In a small indoor robot a 2.15 kg lead battery, 65 mm long, 151 wide and 94 high with 1 mm of tolerance either way, must be held above and behind the two drive motors. Take the datum on the chassis, under the battery's centre, with x forward. The battery's underside is to be 92 mm up, on a foam pad squeezed to 4 mm. The chassis has M4 clearance holes at x 9 and 43, y ±22. Its rear edge is turned up as a flange at x −3 to −1, 28 mm high, which the stand must pass over. The motors lie across at x 42, up to 54 mm high, with their tails 94 mm apart. A switch comes in from behind at y −47, as far as x −1 and 83 mm high. A strap over the battery ends in M4 holes at y ±92, 102 mm up. Allow for a 1 g stop in any direction. Annual need: five.

The battery must stand on a narrow foot, because only 94 mm is free between the motors. A sintered PA12 piece can combine tray, stand and strap ends without tooling.

Two side webs and a cross web, each 3 mm thick, rise between the motors to a 2 mm floor. The side webs spread to almost the tray's full length. Walls standing 14 mm above the floor locate the battery with 2 mm of play over its nominal size. A 16 mm wide wing at each side takes the strap's screw.

In a 1 g stop, 21 N acts 139 mm up, and the weight hangs 9 mm behind the feet. With the feet 34 mm apart that pulls 91 N on a pair, or 46 N on each M4 insert.

The floor is stiffened by a rib underneath, 6 mm deep in the middle. It lies at x 9 to 15, ahead of the switch, because there are only 3 mm to spare above the switch itself.

The part in FreeCAD (millimetres):

```python
"""Battery tray."""

import FreeCAD as App
import Part
from FreeCAD import Vector

SIDES = (1, -1)  # left, right
TUB_Z = 44
TUB_T = 2
CHASSIS_T = 2
CHASSIS_TOP = TUB_Z + TUB_T + CHASSIS_T
FLANGE_H = 30
BATTERY = (65, 151, 94)
BATTERY_X = -34
TRAY_Z = 134
TRAY_T = 2
TRAY_H = 16
STAND_X, STAND_Y, STAND_T, STAND_BOSS_D = (-25, 9), 22, 3, 11
BATTERY_PLAY = 2  # the case is sold to 1 either way
STRAP_W = 20
STRAP_FOOT = 100
STRAP_BOLT = 92
STAND_HOLES = [(x, s * STAND_Y) for x in STAND_X for s in SIDES]
STRAP_HOLES = [(BATTERY_X, s * STRAP_BOLT) for s in SIDES]


def cylinders(places, diameter, start, end, frame):
    """Cylinders along the frame's z, from start to end."""
    return [
        Part.makeCylinder(diameter / 2, end - start, Vector(x, y, start)).transformed(frame.toMatrix())
        for x, y in places
    ]


def rounded_box(length, width, height, radius, z):
    """A box centred on the z axis, with its upright edges rounded."""
    box = Part.makeBox(length, width, height, Vector(-length / 2, -width / 2, z))
    upright = [e for e in box.Edges if e.BoundBox.ZLength > height / 2]
    return box.makeFillet(radius, upright)


def plate(points, direction):
    """A closed outline, extruded."""
    return Part.Face(Part.makePolygon(points + points[:1])).extrude(direction)


# It stands between the motors and holds the battery behind the axle
length, width = BATTERY[0] + BATTERY_PLAY, BATTERY[1] + BATTERY_PLAY
here = App.Placement(Vector(-BATTERY_X, 0, 0), App.Rotation())
floor, knee = TRAY_Z - CHASSIS_TOP, FLANGE_H
rear, front = (x - BATTERY_X for x in STAND_X)
top = floor + TRAY_H

tray = rounded_box(length + 2 * TRAY_T, width + 2 * TRAY_T, TRAY_H, 3, floor)
strap_feet = rounded_box(STRAP_W - 4, 2 * STRAP_FOOT, TRAY_H, 3, floor)

stand_outline = [(rear, 0), (front, 0), (front, knee), (length / 2, floor), (-length / 2, floor), (rear, knee)]
stands = [
    plate([Vector(x, s * STAND_Y - STAND_T / 2, z) for x, z in stand_outline], Vector(0, STAND_T, 0))
    for s in SIDES
]
back = Part.makeBox(STAND_T, 2 * STAND_Y, floor, Vector(rear - STAND_T / 2, -STAND_Y, 0))

# a rib under the floor, ahead of the main switch
rib_outline = [
    (-STAND_Y, floor - 6),
    (STAND_Y, floor - 6),
    (width / 2, floor - 3),
    (width / 2, floor),
    (-width / 2, floor),
    (-width / 2, floor - 3),
]
rib = plate([Vector(rear, y, z) for y, z in rib_outline], Vector(2 * STAND_T, 0, 0))

bosses = cylinders(STAND_HOLES, STAND_BOSS_D, 0, 20, here)
tray = tray.multiFuse([strap_feet, back, rib] + stands + bosses).removeSplitter()

tray = tray.cut(Part.makeBox(length, width, TRAY_H, Vector(-length / 2, -width / 2, floor + TRAY_T)))
rim = [
    e
    for e in tray.Edges
    if e.BoundBox.ZMin > top - 0.01
    and abs(e.CenterOfMass.x) < length / 2 + 0.01
    and abs(e.CenterOfMass.y) < width / 2 + 0.01
]
tray = tray.makeChamfer(0.8, rim)

holes = cylinders(STAND_HOLES, 5, 0, 10, here)  # for M4 inserts
holes += cylinders(STRAP_HOLES, 5, top - 10, top, here)
tray = tray.cut(holes)

result = tray
Part.show(result)
```
